When a pool robot is turned over to empty its filter, it lies on its back on the deck. It then rests on a pad on its roof and on the two upper corners of its handle. This piece protects the left corner. At rest it carries about 11 N, and all 83 N if the robot is set down on that corner.

The handle's surface is given. It is hard plastic in two halves, with a seam running over the corner. The area to protect lies more than 93 mm from the robot's centreline, more than 150 mm behind its middle and more than 210.5 mm above its floor. In the seam, 103 mm from the centreline, a 4.1 mm hole runs down along the handle's leg through a 3 mm wall. The piece is pushed on by hand, without glue, and must stand sun and wet stone. Yearly need: 30,000.

The corner needs something soft that doesn't slip or scratch, so the cap is moulded in TPE. It is a skin 1.6 mm thick that follows the handle's surface on both sides of the seam. It therefore also hides the seam where the two halves meet.

It ends level, 210.5 mm above the floor, square at 93 mm from the centreline, and in front at 150 mm behind the robot's middle, so only the corner that touches the deck is covered.

One 4 mm peg holds it. Its barb stands out 0.5 mm all round and sits about 4 mm down, beyond the 3 mm wall, so it can spring out at the front and the sides. At the back the surface curves down more sharply, and the wall's underside lies about 5 mm down: there about a quarter of the barb stays squeezed in the hole, and the other three quarters hold the cap. The skin wraps the corner from front and back and stops the cap from turning on its peg. When the robot lies on it, the load presses the cap onto the handle, so the peg only has to keep it from falling off.

The model, in CadQuery:

```python
"""Left handle cap, drawn in the handle's coordinates: x across the robot from its centreline, y up along the handle's legs,
which lean 38 degrees back, and z square to them, toward the front. The origin lies 130 mm behind the robot's middle
and 160 mm above the floor that it stands on."""

import math
import cadquery as cq

WALL = 3
PEG_D, BARB = 4, 0.5  # the soft peg, and how far its barb stands out
HANDLE_LEAN, HANDLE_ROOT = 38, (-130, 0, 160)
HANDLE_ROWS = [
    ((172, -40), (118, -40), 68, 25, 1.0, 0.45),
    ((161, -5), (111, -10), 52, 19, 0.95, 0.5),
    ((147, 30), (103, 15), 38, 14, 0.9, 0.65),
    ((135, 63), (99, 28), 30, 10, 0.8, 0.85),
    ((128, 76), (95, 35), 28, 9, 0.62, 0.9),
    ((100, 76), (83, 35), 28, 9, 0.6, 0.9),
    ((70, 73), (64, 35), 28, 9, 0.62, 0.9),
    ((0, 73), (0, 35), 28, 9, 0.62, 0.9),
]
CAP_WALL, CAP_FOOT, CAP_FRONT, CAP_INNER, CAP_PEG_X = 1.6, 210.5, -150, 93, 103
HANDLE = cq.Location(cq.Plane(HANDLE_ROOT, (0, 1, 0), (math.cos(math.radians(HANDLE_LEAN)), 0, math.sin(math.radians(HANDLE_LEAN)))))


def barbed_peg(y0, y1, at):
    """A soft peg that is pushed down through a wall; its barb catches at y1."""
    r = PEG_D / 2
    profile = [(0, y0), (r, y0), (r, y1), (r + BARB, y1), (r + BARB, y1 - 0.5), (r - 0.6, y1 - 2.2), (0, y1 - 2.2)]
    return cq.Workplane("XY", origin=at).polyline(profile).close().revolve(360, (0, 0, 0), (0, 1, 0))


def shares(count, t):
    """The share of each control point in a cubic spline at t, from 0 to 1."""
    knots, t = [0] * 3 + [k / (count - 3) for k in range(count - 2)] + [1] * 3, min(max(t, 0), 1 - 1e-12)
    share = [float(a <= t < b) for a, b in zip(knots, knots[1:])]
    for degree in (1, 2, 3):
        rising = [s and s * (t - knots[i]) / (knots[i + degree] - knots[i]) for i, s in enumerate(share)]
        share = [rising[i] + share[i + 1] - rising[i + 1] for i in range(len(share) - 1)]
    return [(i, s) for i, s in enumerate(share) if s]


def spot(net, u, v, depth=0):
    """The point of a net's surface, or the one that lies depth under it."""
    def at(a, b):
        along, across = shares(len(net), a), shares(len(net[0]), b)
        return cq.Vector(*[sum(s * t * net[i][j][k] for i, s in along for j, t in across) for k in range(3)])

    step = 1e-4
    if not depth:
        return at(u, v)
    return at(u, v) - (at(u + step, v) - at(u - step, v)).cross(at(u, v + step) - at(u, v - step)).normalized() * depth


def sculpted(sections):
    """A solid skinned over open sections. Its two ends and its open side are plane."""
    sheet = cq.Face.makeSplineApprox(sections, tol=0.05, minDeg=3, maxDeg=3)

    def edge_at(p):
        vertex = cq.Vertex.makeVertex(*p.toTuple())
        return min(sheet.Edges(), key=lambda e: e.distance(vertex))

    def plane_face(*edges):
        return cq.Face.makeFromWires(cq.Wire.assembleEdges(edges))

    middle = sections[len(sections) // 2]
    first, last, left, right = (edge_at(p) for p in (sections[0][len(middle) // 2], sections[-1][len(middle) // 2], middle[0], middle[-1]))
    chords = [cq.Edge.makeLine(end.startPoint(), end.endPoint()) for end in (first, last)]
    faces = [sheet, plane_face(left, chords[0], right, chords[1]), plane_face(first, chords[0]), plane_face(last, chords[1])]
    return cq.Solid.makeSolid(cq.Shell.makeShell(faces)).fix()


def handle_net(way):
    """The control net of the handle's front half (1) or back half (-1)."""
    rows = [((-o[0], o[1]), (-i[0], i[1]), *rest) for o, i, *rest in HANDLE_ROWS] + HANDLE_ROWS[-2::-1]
    net = []
    for outer, inner, front, back, front_full, back_full in rows:
        deep, full = (front, front_full) if way > 0 else (-back, back_full)
        section = [(0, 0), (0.015, 0.55), (0.06, 1), (full / 2, 1.02), (0.96 * full, 0.9), (0.985, 0.3), (1, 0)]
        net.append([(inner[0] + (outer[0] - inner[0]) * s, inner[1] + (outer[1] - inner[1]) * s, deep * t) for s, t in section[::way]])
    return net


def grip(way, depth=0):
    """The handle's front half (1) or back half (-1), less depth."""
    net, sections, points = handle_net(way), 48, 16
    rows = [[spot(net, i / sections, j / points, depth) for j in range(points + 1)] for i in range(sections + 1)]
    for row in rows:
        for end in (0, -1):
            row[end] = cq.Vector(row[end].x, row[end].y, 0)
    for end in (0, -1):
        rows[end] = [cq.Vector(p.x, HANDLE_ROWS[0][0][1] - depth, p.z) for p in rows[end]]
    return cq.Workplane(obj=sculpted(rows))


def cap_peg():
    """The peg of a handle cap, in the seam."""
    top = HANDLE_ROWS[4][0][1]
    return barbed_peg(0, -WALL - 1.4, (CAP_PEG_X, top, 0))


def cap_corner():
    return (
        cq.Workplane(cq.Plane(HANDLE.inverse))
        .transformed(offset=(-200, CAP_INNER, CAP_FOOT))
        .box(CAP_FRONT + 200, 150 - CAP_INNER, 240 - CAP_FOOT, centered=False)
    )


def left_cap():
    front, back = (cap_corner().intersect(grip(way, -CAP_WALL)).cut(grip(way)) for way in (1, -1))
    return front.union(back).union(cap_peg())


result = left_cap()
```
